The fixed end of a robot's counterbalance cylinder swings on this part, which bridges two bosses of the column. Measured inward from the outer boss's outside face, that boss reaches to 55 mm and the inner boss runs from 305 to 388 mm; both are bored 45 mm in line. The cylinder's eye, 40 mm wide, sits midway at 180 mm on a roller bearing with a 45 mm bore, between loose spacers. The cylinder normally pulls with 31 kN, and with 42 kN in a fast stroke on a hot day, and it swings through about 26°. The outer face has two M6 threads, 62 mm apart across the bore, and the part must come out from that side for service. The shop is dusty; 1,000 robots are built a year, each with one.

Between the bosses the pin is a beam, 250 mm long and loaded in the middle. At 42 kN the moment is 42 × 250 / 4 = 2,600 N·m, and a full 45 mm section sees 294 MPa. Mild steel would yield. Tempered 42CrMo4 has about twice the strength needed, so the pin can stay solid and plain, with no bore or groove to weaken it.

It is turned to 44.96 mm, a sliding fit in both bosses and in the bearing, so that it can be pushed in through all of them and drawn out again. It reaches 384 mm in, 4 mm short of the inner boss's far face, and so uses nearly all of that boss.

A head 76 mm across and 6 mm thick stops it at the outer face. Two 6.6 mm holes in the head take the M6 screws, which keep the pin from creeping out or turning with the bearing. The head stays in the open, so it is painted.

The model, in FreeCAD:

```python
"""Rear pin."""

import FreeCAD as App
import Part
from FreeCAD import Vector

CLEARANCE = {3: 3.4, 5: 5.5, 6: 6.6, 8: 9, 10: 11, 12: 13.5, 16: 17.5, 24: 26}
EDGE = 0.5  # chamfer of turned edges
SLIP = 0.04
EYE_BEARING = (45, 75, 40)
INNER_BOSS_Y = (-40, 40)
OUTER_BOSS_Y = (-348, -296)
PIN_D = EYE_BEARING[0]
PIVOT_BORE_DEPTH = INNER_BOSS_Y[1] - OUTER_BOSS_Y[0]
PIN_CIRCLE, PIN_HEAD_D, PIN_HEAD = 62, 76, 6
REAR_PIN = (-PIN_HEAD, (PIN_HEAD_D, 0), (PIN_D - SLIP, PIVOT_BORE_DEPTH - 4))

start, (head_d, shoulder), (shank_d, end) = REAR_PIN
head_r, shank_r = head_d / 2, shank_d / 2

# Half section as (radius, z)
line = [
    (0, start),
    (head_r - EDGE, start),
    (head_r, start + EDGE),
    (head_r, shoulder - EDGE),
    (head_r - EDGE, shoulder),
    (shank_r, shoulder),
    (shank_r, end - EDGE),
    (shank_r - EDGE, end),
    (0, end),
]
points = [Vector(r, 0, z) for r, z in line]
section = Part.Face(Part.makePolygon(points + points[:1]))
pin = section.revolve(Vector(0, 0, 0), Vector(0, 0, 1), 360)

# Screw holes through the head, on the y axis
holes = [
    Part.makeCylinder(CLEARANCE[6] / 2, PIN_HEAD + 2, Vector(0, y, -PIN_HEAD - 1))
    for y in (PIN_CIRCLE / 2, -PIN_CIRCLE / 2)
]

result = pin.cut(holes)
Part.show(result)
```
